Slotted light sensors tell a small machine where its axes are. This part breaks their beam, on four axes and on one height check.

- It mounts on a flat face with two M3 screws 22 mm apart along the motion. Datum: midway between them.
- The sensor stands on a plane 17 mm below the screw line. Its slot is 6 mm wide, open along the motion, with its floor 5.5 mm and its top 12 mm above that plane. The slot's middle lies in this part's mid-plane.
- On the height check the beam is 31.5 mm from the datum at rest, and must break after 5 mm of travel.
- On an axis at home, the beam is 23 mm from the datum and must be broken.
- No load beyond its own weight. Dusty room.
- 1,500 a year.

The one size that matters is the leading edge. A beam at 31.5 mm that must break after 5 mm of travel puts the tip 26.5 mm from the datum. At home the tip then reaches 3.5 mm past the beam.

I laser cut it from 1 mm stainless sheet. In a 6 mm slot that leaves 2.5 mm each side for mounting error. Stainless needs no coat, so no paint can build up on the edge that sets the reading; tumbling takes off the burr. At 1,500 a year a stamping tool isn't worth buying.

The body is a strip 7 mm wide whose lower edge passes 1.5 mm above the sensor. Only the last 9.5 mm drops into the slot, to 1 mm above its floor, so 5.5 mm of blade covers the beam. Two 3.4 mm holes take the screws. It stays flat, with no bend to shift the tip.

The model, in build123d:

```python
"""Flag. From the plane that its sensor stands on."""

import math
from functools import cache
from build123d import *

RIGHT = (1, 0, 0)
REAR = (0, 1, 0)
UP = (0, 0, 1)
CUT = Mode.SUBTRACT


def both(size, about=0):
    return (about - size, about + size)


def grid(*axes):
    """Every point that the x, y and z values give; each is one number or several."""
    xs, ys, zs = (a if isinstance(a, tuple) else (a,) for a in axes)
    return [(x, y, z) for x in xs for y in ys for z in zs]


CLEAR = {3: 3.4, 4: 4.5, 5: 5.5, 6: 6.6, 8: 9, 10: 11}
MOUNT_T = 8
FLAG_SCREWS = both(11)
FLAG_Z = 25
FLAG_TIP = 26.5


def at(point, way):
    return Plane(point, z_dir=way).location


def sketch(plane, corners):
    """A closed outline through corners (u, v) or (u, v, radius)."""
    with BuildSketch(plane) as outline:
        Polygon(*(c[:2] for c in corners), align=None)
        for r in sorted({c[2] for c in corners if len(c) > 2 and c[2]}):
            fillet([v for v in outline.vertices() if any(c[2:] == (r,) and math.dist(c[:2], (v.X, v.Y)) < 1e-4 for c in corners)], r)
    return outline.sketch


def prism(axis, span, corners, mode=Mode.ADD, place=Location()):
    """An outline extruded over a span of X (corners are y, z), Y (x, z) or Z (x, y)."""
    plane, way = {"X": (Plane.YZ, RIGHT), "Y": (Plane.XZ, REAR), "Z": (Plane.XY, UP)}[axis]
    start = Plane(place * Pos(Vector(way) * span[0]) * plane.location)
    extrude(sketch(start, corners), span[1] - span[0], dir=start.z_dir * plane.z_dir.dot(Vector(way)), mode=mode)


@cache
def spun(*profile):
    with BuildPart() as round_part:
        revolve(sketch(Plane.XZ, list(dict.fromkeys([(0, profile[0][1]), *((d / 2, z) for d, z in profile), (0, profile[-1][1])]))), Axis.Z)
    return round_part.part


def turned(points, way, *profile, mode=Mode.ADD):
    """A profile of (diameter, height) revolved about the way through each point."""
    with Locations(*(at(p, way) for p in points)):
        add(spun(*profile), mode=mode)


def rod(points, way, d, span, mode=Mode.ADD):
    turned(points, way, (d, span[0]), (d, span[1]), mode=mode)


def drill(points, way, d, depth):
    """Holes into a face that looks along the way."""
    rod(points, way, d, (-depth, 0), CUT)


z = FLAG_Z - MOUNT_T
with BuildPart() as flag:
    prism("Y", both(0.5), [(-15, z - 3.5, 1), (17, z - 3.5, 1), (17, 6.5, 1), (FLAG_TIP, 6.5, 1), (FLAG_TIP, z + 3.5, 1), (-15, z + 3.5, 1)])
    drill(grid(FLAG_SCREWS, 0.5, z), REAR, CLEAR[3], 1)

result = flag.part
```
